A tether fitting swivels at the rear of a robot's tow frame, held between an upper and a lower lug. This is the lug.

Datum: the swivel axis and the fitting's mid-plane.
- The frame's rear plate is 6 mm thick and 40 mm high, centred 35 mm ahead of the axis. It is straight for 45 mm each side, then slants 44 mm outward in 60 mm forward. A window, 56 x 30 mm, leaves only 5 mm strips above and below.
- The lug lies on the plate's edge, 20 mm from the mid-plane. Screw heads begin at 26.6 mm.
- Pivot bush: 14 mm outside.
- A 12 mm stop pin on the fitting, 24 mm behind the axis, must be halted at 30° each way.
- Pull: 2,500 N per lug near straight, 750 N at 20°.
- Sewage; 20 a year.

The window decides the shape. The strips beside it can't carry the pull, so the lug has to lead it past them into the frame's slants. It widens from 34 mm at the axis to 120 mm, and so spans both bends. It reaches 44 mm forward, 6 mm past the plate's inner face, which leaves a ledge for the weld.

It is cut by laser from 6 mm 304, which welds to the frame and stays 0.6 mm clear of the screw heads. The 14 mm bore is reamed after welding, in line with its partner. Beside it at least 9 mm of metal remains each way: 2,500 N over 108 mm² is 23 MPa.

Behind the bore, an arc slot at 24 mm radius takes the stop pin. It is 12.3 mm wide, and its end centres lie at 29.6°, so that with the pin's play the swivel stops at 30°. A rim of nearly 6 mm closes it.

The model, in OpenSCAD:

```openscad
// Swivel lug. Its origin lies on the swivel axis, in the face that is welded to the plate, 20 mm from the fitting's mid-plane; x points forward, z away from the fitting.
// The ends of its arc slot stop the swivel; they are drawn in by the stop pin's play.

$fn = 96;
eps = 0.01;

SIDES = [-1, 1];  // the two ends of the slot
PIN_D = 12;
SWIVEL_SWING = 30;
TOW_T = 6;
NOSE_X = -328;
SWIVEL_X = -363;
SWIVEL_STOP_R = 24;
SWIVEL_LUG_W = 120;  // the lugs span the rear plate's bends, and lead the pull past its window into the slants

eye_r = 16;
corner = 3;
reach = NOSE_X - SWIVEL_X + 9;
swing = SWIVEL_SWING - 0.4;

function polar(r, degrees) = r * [cos(degrees), sin(degrees)];

module arc_slot(radius, width, start, sweep_angle) {
    n = $fn / 2;
    end = start + sweep_angle;
    polygon([
        for (i = [0 : n]) polar(radius + width / 2, start + sweep_angle * i / n),
        for (i = [1 : n - 1]) polar(radius, end) + polar(width / 2, end + 180 * i / n),
        for (i = [0 : n]) polar(radius - width / 2, end - sweep_angle * i / n),
        for (i = [1 : n - 1]) polar(radius, start) + polar(width / 2, start + 180 + 180 * i / n)
    ]);
}

// The wing that widens from the eye to the nose, with chamfered corners
module wing() {
    slant = atan2(SWIVEL_LUG_W / 2 - eye_r, reach);
    x = reach - corner * cos(slant);
    y = SWIVEL_LUG_W / 2 - corner * sin(slant);
    polygon([
        [0, -eye_r],
        [x, -y],
        [reach, corner - SWIVEL_LUG_W / 2],
        [reach, SWIVEL_LUG_W / 2 - corner],
        [x, y],
        [0, eye_r]
    ]);
}

difference() {
    linear_extrude(TOW_T)
        difference() {
            union() {
                wing();
                hull() {
                    circle(eye_r);
                    for (s = SIDES)
                        rotate(180 + s * swing)
                            translate([SWIVEL_STOP_R, 0])
                                circle(PIN_D);
                }
                arc_slot(SWIVEL_STOP_R, 2 * PIN_D, 180 - swing, 2 * swing);
            }
            arc_slot(SWIVEL_STOP_R, PIN_D + 0.3, 180 - swing, 2 * swing);
        }
    translate([0, 0, -eps])
        cylinder(d = PIN_D + 2, h = TOW_T + 2 * eps);
}
```
